A drone's electronics bay needs a roof that also ties its four arms together, 100 a year. With the centre as datum and y to the tail, M3 screws hold arm roots (on each diagonal at radii 121 and 139, 15.5 either side), spacers (±108, ±55; ±34, ±153), canopy posts (±80, -16; ±77, 40), deck posts (±22, ±41), a flight controller (±26, ±29) and a radio (±24, 81 and 103); each root pushes inward with 680 N at full thrust. After fitting, a hand must reach power plugs below at x ±48 to ±61, y ±12 to ±28, a key must reach screws below at (±64, -114), (±18, -154) and (±24, -115 and -137), and the canopy's seal needs a flat rim 5.5 wide.

The roots push this plate together, and it has to be opened up without becoming slender. I rout it from 2.5 mm phenolic laminate, which also insulates under the electronics.

Two windows, 36 × 124 mm at x = ±53, give access to the arm plugs. They leave a 70 mm web down the middle, which carries the flight controller, and at least 46 mm outside them at mid-length. A third window, 60 × 56 mm at y = -92, opens the front of the bay and uncovers two of the lower radio's screws. The other six screws below get 7 mm holes, enough for a key but not for a hand. All windows have 10 mm corners, so that no sharp notch starts a crack.

The octagon is 234 × 332 mm, and its rim is unbroken for the seal. Fixing holes are 3.4 mm.

The part in CadQuery (millimetres):

```python
"""Upper plate."""

import cadquery as cq

CLEAR = {2: 2.4, 3: 3.4, 4: 4.5, 5: 5.5}


def four(x, y):
    return [(x, y), (-x, y), (-x, -y), (x, -y)]


def pair(x, y):
    return [(x, y), (-x, y)]


PLATE = 2.5
UPPER_EDGE = [(56, -166), (117, -91), (117, 91), (56, 166)]  # the rear half mirrors the front
SIDE_SPACER, END_SPACER = (108, 55), (34, 153)
SPACERS = four(*SIDE_SPACER) + four(*END_SPACER)
CANOPY_POSTS = pair(80, -16) + pair(77, 40)
DECK_POSTS = four(22, 41)
NOSE_SCREWS = pair(64, -114) + pair(18, -154)
FOLD_R = 164
ROOT_SCREWS = [(x, y) for x in (-43, -25) for y in (15.5, -15.5)]
ARMS = {"front right": -45, "front left": -135, "rear left": 135, "rear right": 45}
CONTROLLER_SCREWS = four(26, 29)
RADIO_SCREWS = four(24, 11)
COMMAND_RADIO_Y, VIDEO_RADIO_Y = 92, -126
PLUG_WINDOW = (53, 0, 36, 124)  # x, y, width, length in the upper plate


def both_sides(half):
    return half + [(-x, y) for x, y in reversed(half)]


def panel(width, length, radius, places):
    return (
        cq.Workplane("XY")
        .pushPoints(places)
        .rect(width, length)
        .extrude(PLATE)
        .edges("|Z")
        .fillet(radius)
    )


def point(place, *xyz):
    return (place * cq.Location(xyz)).toTuple()[0]


def moved(places, y):
    return [(a, b + y) for a, b in places]


FOLDS = [cq.Location((0, 0, 0), (0, 0, 1), a) * cq.Location((FOLD_R, 0, 0)) for a in ARMS.values()]
ROOT_HOLES = [point(fold, x, y, 0)[:2] for fold in FOLDS for x, y in ROOT_SCREWS]

x, y, width, length = PLUG_WINDOW
plate = (
    cq.Workplane("XY")
    .polyline(both_sides(UPPER_EDGE))
    .close()
    .extrude(PLATE)
    .edges("|Z")
    .fillet(6)
    .cut(panel(width, length, 10, pair(x, y)))  # the arm plugs are reached here
    .cut(panel(60, 56, 10, [(0, -92)]))
    .faces(">Z")
    .workplane(origin=(0, 0, 0))
    .pushPoints(NOSE_SCREWS + moved(RADIO_SCREWS[2:], VIDEO_RADIO_Y))
    .hole(7)  # for the key
    .pushPoints(
        ROOT_HOLES + SPACERS + CANOPY_POSTS + DECK_POSTS + CONTROLLER_SCREWS
        + moved(RADIO_SCREWS, COMMAND_RADIO_Y)
    )
    .hole(CLEAR[3])
)

result = plate
```
